- Fixes one landing leg to the underside of a drone's body.
- Datum: point where the leg's axis meets the level bottom plate. The leg leans 20 degrees outward from plumb.
- Plate: four M4 screws come down on a 17 mm square round the datum and reach 6 mm below it.
- Leg: carbon tube, 20 mm outside and 16 mm inside, with a 4.5 mm cross hole 46 mm down its axis.
- The body's shell has a 41 mm round opening on the leg's axis, to be closed by foam squeezed to 2 mm.
- Load: a hard landing puts 191 N upward on the foot, 176 mm outboard of the datum, or 34 N m at the plate.
- Mud, spray and washing water.
- 600 a year.

The moment of 34 N m has to pass from a slim tube into four screws. I turn the socket from 6061-T6 bar along the leg's axis, then mill its top at 20 degrees, so that the lean is built into the part and the plate stays flat.

The head is 37 mm across. It gives the shell's foam a round seat and spreads the load on the plate. Four M4 threads, 8 mm deep, stand square to the milled face in solid metal; the bore for the leg starts only 19 mm down.

Below the head a cone leads to a 24 mm sleeve that ends 62 mm from the plate. It holds 43 mm of tube, more than twice the tube's diameter, so the leg bears on a long seat. One cross bolt keeps the leg in and stops it turning.

The model, in CadQuery:

```python
"""Leg socket."""

import math
import cadquery as cq

LEG_D = 20
BOND = 0.1  # play of the leg in its bore, on the diameter
CLEAR = {3: 3.4, 4: 4.5, 5: 5.5, 6: 6.6}  # clearance holes
PITCH = {3: 0.5, 4: 0.7, 5: 0.8, 6: 1}
LEAD_IN = 0.5
LEG_LEAN = 20
LEG_HEAD_D, LEG_HEAD_L, LEG_SOCKET_D, LEG_SOCKET_L, LEG_SEAT, LEG_BOLT = 37, 21, 24, 62, 19, 46
LEG_SCREW = 8.5


def tan(degrees):
    return math.tan(math.radians(degrees))


def quarters(x, y):
    return [(x, y), (-x, y), (-x, -y), (x, -y)]


def turned(profile):
    """A solid of revolution from (diameter, position along the axis) corners."""
    points = [(d / 2, t) for d, t in profile]
    return cq.Workplane("XZ").polyline(points).close().revolve(360, (0, 0, 0), (0, 1, 0))


def tap_drill_depth(d, deep):
    return deep + 3 * PITCH[d]


def tapped(d, deep):
    """The room of a blind tapped hole that runs down from z = 0, with its drill's point."""
    core, floor = d - PITCH[d], -tap_drill_depth(d, deep)
    return turned([(0, 0), (d, 0), (d, -deep), (core, -deep), (core, floor), (0, floor - core / 2 / tan(70))])


LEG_SOCKET_TOP = LEG_HEAD_D / 2 * tan(LEG_LEAN) + 1
LEG_SOCKET_OUTSIDE = [(LEG_SOCKET_D - 2, -LEG_SOCKET_L), (LEG_SOCKET_D, 1 - LEG_SOCKET_L), (LEG_SOCKET_D, -LEG_HEAD_L - 5), (LEG_HEAD_D, -LEG_HEAD_L), (LEG_HEAD_D, LEG_SOCKET_TOP)]
LEG_SOCKET_SEAT = [(LEG_D + BOND + 2 * LEAD_IN, -LEG_SOCKET_L), (LEG_D + BOND, LEAD_IN - LEG_SOCKET_L), (LEG_D + BOND, -LEG_SEAT)]
LEG_SOCKET_FACE = cq.Plane((0, 0, 0), (1, 0, -tan(LEG_LEAN)), (tan(LEG_LEAN), 0, 1))  # level when the leg leans
LEG_TAP_L = 8

above = cq.Workplane(LEG_SOCKET_FACE).rect(2 * LEG_HEAD_D, 2 * LEG_HEAD_D).extrude(LEG_HEAD_D)
tap = tapped(4, LEG_TAP_L).val()
taps = (
    cq.Workplane(LEG_SOCKET_FACE)
    .pushPoints(quarters(LEG_SCREW, LEG_SCREW))
    .eachpoint(lambda loc: tap.moved(loc), useLocalCoordinates=True)
)
bolt = (
    cq.Workplane("YZ")
    .center(0, -LEG_BOLT)
    .circle(CLEAR[4] / 2)
    .extrude(LEG_HEAD_D / 2, both=True)
)

socket = (
    turned(LEG_SOCKET_OUTSIDE + [(0, LEG_SOCKET_TOP), (0, -LEG_SEAT)] + LEG_SOCKET_SEAT[::-1])
    .cut(above)
    .cut(taps)
    .cut(bolt)
)

result = socket
```
